The front of a bench incubator shaker closes a case 388 mm wide and 223 mm high, frames three drawers and carries display, lamps, keys and knob; 300 are needed a year, it is wiped daily with 70% ethanol, and all tooling for the product, an extrusion die included, may cost 15,000 euros. Measured from the case's middle and the bench, it meets a steel wall with M4 clearance holes at x ±180, z 45 and 200, and x 56, z 125 and 200; the cover, 380 wide and 219 high, reaches 4 mm ahead of that wall. The drawer fronts, together 128 x 107 mm about x -48.4, z 134, circle at 1 mm radius, and so does the rack's face behind them, 156 x 135 mm about x -48, z 134, and 1 mm ahead of the wall. At x 133.5, z 130, 42 mm ahead of the wall, a pane of 92 x 162 x 1 mm leans back 12 degrees, with the control board 16 mm behind its face. From the pane's middle, across and up its slope, the board has M3 clearance holes at (±33, 70), (±33, -12), (-14, -62) and (8, -72). It carries a display with a window of 40 x 74 mm at (0, 37), the knob at (0, -35), keys at (±31, -35), (-31, -67) and (26, -67), three lamps 8 mm wide at (-34, 11), (-34, 16.2) and (-34, 21.4), and a round one at (-37, -58.5).

An injection mould this wide would take most of the 15,000 euros, so at 300 a year the bezel is cast in polyurethane and painted.

The window is 146 x 125 mm. It leaves the circling fronts (146 - 128) / 2 - 0.4 - 1 = 7.6 mm at the tighter side. From there a funnel widens to 175 mm at the front, and its lower face falls forward, so that a spill runs out.

The shell is 3 mm thick, and 6 mm on most of the flat front. The funnel's slanting wall is thinner: about 2.5 mm below, and 1.7 mm at the top, where it meets the front. Its open rear overlaps the cover by 4 mm, with 1 mm of play at top and sides. The pane lies in a recess 8 mm deep, on a 3 mm floor with openings for display, lamps, keys and knob.

Six posts carry the board. Posts and openings run straight front to back, not square to the leaning pane, so they come out of the mould in its opening direction. Blind holes of 5.8 and 4.8 mm take bonded M4 and M3 inserts. The M3 holes stand square to the board, 12 degrees off the mould's opening direction, so they are drilled after casting.

The part in build123d (millimetres):

```python
"""Bezel. x is measured from the case's middle and z from the bench; y runs to the rear, and the steel wall begins at y 24."""

import math
from build123d import *

WIDTH = 388
HEIGHT = 223
BEZEL_Z, BEZEL_Y, BEZEL_WALL, BEZEL_R = 12, 24, 3, 2.5  # lower edge, rear edge, wall, edge radius
APRON, SMILE_R, SMILE_X, SMILE_Z = 3, 500, -5, 32  # the apron lies back under a curved crease
SLOPE, BROW_Y, CHIN_Z = 12, -5, 36  # the console
FLANK_X, FLANK_LEAN, FLANK_R = 75, 8, 12
WINDOW_W, WINDOW_H, WINDOW_Y = 146, 125, 20
SCOOP_W, SCOOP_TOP, SCOOP_R, SCOOP_LIP = 175, 219, 8, (55, 46.5, 46)  # lip: its height at the left, the middle and the right
BEZEL_SCREWS = [(x, z) for x in (-180, 180) for z in (45, 200)] + [(56, 125), (56, 200)]
COVER_Y = 20
BEZEL_INSERT, PANEL_INSERT = (5.6, 4, 8), (4.6, 3, 5)  # outside, thread, length
BEZEL_HOLE, PANEL_HOLE = ((d + 0.2, length + 2) for d, _, length in (BEZEL_INSERT, PANEL_INSERT))  # with room for the epoxy
PANEL_X, PANEL_DOWN, PANEL_DEPTH, PANEL_W, PANEL_H = 133.5, 94, 7, 92, 162
PANE_T = 1
RECESS_W, RECESS_H = 98, 183
SCREEN_AT, SCREEN_W, SCREEN_H = (0, 37), 40, 74
KNOB_AT = (0, -35)
KEYS = [(-31, -67), (-31, KNOB_AT[1]), (31, KNOB_AT[1]), (26, -67)]  # power, left, right and start
BARS = [(-34, 11 + 5.2 * k) for k in range(3)]
BAR_W = 8
LAMP_AT = (-37, -58.5)
SWITCH_H = 16
PANEL_BOARD_Z = -SWITCH_H
PANEL_SCREWS = [(-33, 70), (33, 70), (-33, -12), (33, -12), (-14, -62), (8, -72)]
RACK_X = -48
RACK_Z = 134
CUT = Mode.SUBTRACT
CONSOLE = Pos(PANEL_X, BROW_Y, HEIGHT) * Rot(X=90 - SLOPE) * Pos(Y=-PANEL_DOWN)
PANEL = CONSOLE * Pos(Z=-PANEL_DEPTH)


def facing(at, way):
    return Plane(at, z_dir=way).location


def turned(*points):
    """A solid of revolution about z, from (radius, z) points."""
    with BuildPart() as part:
        with BuildSketch(Plane.XZ):
            Polygon(*points, align=None)
        revolve(axis=Axis.Z)
    return part.part


def drilled(d, depth):
    return turned((0, 0), (0, -depth - 0.3 * d), (d / 2, -depth), (d / 2, 0))


def bezel_body(front, inset=0):
    """The bezel's block, with the console rising out of a flat front."""
    back, foot_x = BEZEL_Y + 2 * inset, FLANK_X - front * math.tan(math.radians(FLANK_LEAN))
    chin_y = BROW_Y - (HEIGHT - CHIN_Z) * math.tan(math.radians(SLOPE))
    with BuildPart() as body:
        with BuildSketch(Plane.YZ):
            Polygon((back, BEZEL_Z), (back, HEIGHT), (BROW_Y, HEIGHT), (chin_y, CHIN_Z), (APRON, BEZEL_Z), align=None)
            if inset:
                offset(amount=-inset, kind=Kind.INTERSECTION)
        extrude(amount=WIDTH, both=True)
        with BuildSketch() as plan:
            Polygon((-WIDTH / 2, back), (-WIDTH / 2, front), (foot_x, front), (FLANK_X + 60 * math.tan(math.radians(FLANK_LEAN)), -60), (WIDTH / 2, -60), (WIDTH / 2, back), align=None)
            fillet(plan.vertices().sort_by_distance((foot_x, front, 0))[0], FLANK_R)
            if inset:
                offset(amount=-inset, kind=Kind.INTERSECTION)
        extrude(amount=HEIGHT + 1, mode=Mode.INTERSECT)
    return body.part


def scoop(grow=0):
    """The funnel from the bezel's front to the drawer window."""
    with BuildPart() as funnel:
        with BuildSketch(Plane.XZ) as mouth:
            with BuildLine():
                half, (left, middle, right) = SCOOP_W / 2 + grow, (z - grow for z in SCOOP_LIP)
                ThreePointArc((RACK_X - half, left), (RACK_X, middle), (RACK_X + half, right))
                Polyline((RACK_X + half, right), (RACK_X + half, SCOOP_TOP + grow / 2), (RACK_X - half, SCOOP_TOP + grow / 2), (RACK_X - half, left))
            make_face()
            fillet(mouth.vertices(), SCOOP_R)
        with BuildSketch(Plane.XZ.offset(-WINDOW_Y)):
            with Locations((RACK_X, RACK_Z)):
                RectangleRounded(WINDOW_W + 2 * grow, WINDOW_H + 2 * grow, 1 + grow)
        loft(ruled=True)
    return funnel.part


holes = True

with BuildPart() as outside:
    add(bezel_body(0))
    with Locations(facing((SMILE_X, 0, SMILE_Z + SMILE_R), (0, 1, 0))):
        add(turned((0, -60), (SMILE_R - APRON - 60, -60), (SMILE_R, APRON), (SMILE_R, 60), (0, 60)), mode=Mode.INTERSECT)
    add(bezel_body(APRON))
    faces = outside.faces().filter_by(Axis.X) + outside.faces().filter_by(Plane(CONSOLE)) + outside.faces().group_by(Axis.Z)[-1]
    fillet([e for e in faces.edges() if e.center().Y < BEZEL_Y - 1 and e.center().Z > BEZEL_Z + 1], BEZEL_R)
with BuildPart() as backing:
    add(scoop(BEZEL_WALL + 1))
    with BuildSketch(Plane(CONSOLE)):
        Rectangle(RECESS_W + 2 * BEZEL_WALL, RECESS_H + 2 * BEZEL_WALL)
    with BuildSketch(Plane(PANEL).offset(-PANE_T - BEZEL_WALL)):
        Rectangle(PANEL_W + 2 * BEZEL_WALL, PANEL_H + 2 * BEZEL_WALL)
    loft()
    with BuildSketch(Plane(PANEL).offset(PANEL_BOARD_Z)):  # posts for the panel board
        with Locations(*PANEL_SCREWS):
            Circle(5)
    extrude(amount=-PANEL_BOARD_Z - PANE_T - 1, dir=(0, -1, 0))
    with BuildSketch(Plane.XZ.offset(-BEZEL_Y)):  # bosses for the chassis
        with Locations(*BEZEL_SCREWS):
            Circle(5.5)
    with BuildSketch(Plane.XZ.offset(2 - COVER_Y)):  # webs from them to the side walls
        with Locations(*[(x * 1.05, z) for x, z in BEZEL_SCREWS[:4]]):
            Rectangle(12, 4)
    extrude(amount=70)
with BuildPart() as bezel:
    add(outside.part - (bezel_body(APRON, BEZEL_WALL) - backing.part))
    add(scoop(), mode=CUT)
    with BuildSketch(Plane(CONSOLE)):
        Rectangle(RECESS_W, RECESS_H)
    with BuildSketch(Plane(PANEL).offset(-PANE_T)):
        Rectangle(PANEL_W + 1, PANEL_H + 1)
    loft(mode=CUT)
    with BuildSketch(Plane(PANEL).offset(0.1 - PANE_T)):
        with Locations(SCREEN_AT):
            Rectangle(SCREEN_W + 1, SCREEN_H + 1)
        with Locations(BARS[1]):
            Rectangle(BAR_W + 2, 16)
        with Locations(*KEYS):
            Circle(3.2)
        with Locations(KNOB_AT):
            Circle(7.5)
        with Locations(LAMP_AT):
            Circle(2.6)
    extrude(amount=BEZEL_WALL + 0.3, dir=(0, 1, 0), mode=CUT)
    if holes:
        with Locations(*[facing((x, BEZEL_Y, z), (0, 1, 0)) for x, z in BEZEL_SCREWS]):
            add(drilled(*BEZEL_HOLE), mode=CUT)
        with Locations(*[PANEL * facing((*p, PANEL_BOARD_Z), (0, 0, -1)) for p in PANEL_SCREWS]):
            add(drilled(*PANEL_HOLE), mode=CUT)

result = bezel.part
```
